- Cuts grass under a robotic mower; three hang from a spinning disc, and owners replace them.
- Datum: the pivot, 82.6 mm from the disc's axis.
- Pivot: a shoulder of 5.6 mm diameter, 1.0 mm long between the disc and a 10 mm screw head. The blade must swing freely on it.
- Tips run on a circle of 220 mm.
- The disc's rim has a radius of 96 mm. A blade that hits something must fold back fully inside it.
- 2,200 rpm, in both directions in turn.
- Meets wet grass, twigs and stones.
- 60,000 a year for new mowers, plus spares.

Both directions of rotation mean two cutting edges, so the blade is a symmetrical strip with both long edges ground at 18 degrees. Hardened spring steel holds a thin edge and springs back from a twig.

At 0.6 mm thick it has 0.4 mm of free play on the 1.0 mm shoulder, and the 5.8 mm hole is 0.2 mm wider than the shoulder, so dirt is less likely to jam it.

It is 18 mm wide and reaches 27 mm beyond the pivot: √(109.6² + 9²) = 110 mm, the radius asked for. The tail is 8 mm long, which leaves 5.1 mm of steel behind the hole. Folded back, its corners lie at about 91 mm, inside the rim.

It weighs 2.5 g and pulls with 12.5 N, under 4 MPa on the hole's edge. Piercing and blanking from hardened strip, then grinding, suits a part bought by the packet.

The part in CadQuery (millimetres):

```python
"""Blade. Ground on both long edges, as the disc turns both ways; the pivot is at the origin."""

import math
import cadquery as cq

BLADE_SIZE, BLADE_TAIL, BLADE_HOLE, BLADE_BEVEL = (35, 18, 0.6), 8, 5.8, 18

length, width, thick = BLADE_SIZE
land = thick / math.tan(math.radians(BLADE_BEVEL))

blade = (
    cq.Workplane("YZ", origin=(-BLADE_TAIL, 0, 0))
    .polyline([
        (width / 2, 0),
        (width / 2 - land, thick),
        (-width / 2 + land, thick),
        (-width / 2, 0),
    ])
    .close()
    .extrude(length)
    .faces("<Z")
    .workplane(origin=(0, 0, 0))
    .hole(BLADE_HOLE)
)

result = blade
```
